This part braces a stand's post against a push along the pipe. Two of them serve each post, one on either side, in the upright plane that runs along the foot tube.

The post is 48.3 mm outside, with a 4 mm wall. It stands on the middle of a 63.5 mm square tube that reaches 270 mm each way from the post's axis, and a weld bead runs round the post where it enters the tube's top face. On the motor's stand, a fork pocket lies alongside, 24 mm from the post's axis.

The push is 890 N in either direction, acting 924 mm above the tube's top face with the stand fully raised: 822 N m at the post's foot. The set has to stay under 230 kg, so keep the part light. Yearly need: 2,400.

Without a brace, all 822 N m would reach the post at its weld, or 144 MPa on its 5,700 mm³. This gusset takes hold 126 mm higher, where 890 N × 798 mm leaves 125 MPa in the post, and carries part of the moment out to 155 mm from the post's axis.

It is laser-cut from 10 mm S235 and welded along both edges. A quarter circle of 68 mm radius is cut from the inner corner. It bridges the bead round the post, and saves nearly 0.3 kg on each piece. What remains grips 58 mm of post and 63 mm of tube, joined by a diagonal band 36 mm across at its narrowest.

The toe ends in a 10 mm upright edge, since a feathered point would burn away in welding. The upper corner is rounded to 25 mm.

The model, in build123d:

```python
"""Gusset, from the corner where the post's side meets the tube's top face: x runs outward along the tube, y up the post."""

from build123d import *

THICK_PLATE = 10
POST_D = 48.3
GUSSET_OUT, GUSSET_H, GUSSET_ARCH, GUSSET_TOE, GUSSET_TOP, GUSSET_R = 155, 126, 68, 10, 26, 25

reach = GUSSET_OUT - POST_D / 2
with BuildPart() as gusset:
    with BuildSketch() as outline:
        Polygon((0, 0), (reach, 0), (reach, GUSSET_TOE), (GUSSET_TOP, GUSSET_H), (0, GUSSET_H), align=None)
        fillet(outline.vertices().sort_by_distance((GUSSET_TOP, GUSSET_H, 0))[0], GUSSET_R)
        Circle(GUSSET_ARCH, mode=Mode.SUBTRACT)
    extrude(amount=THICK_PLATE / 2, both=True)

result = gusset.part
```
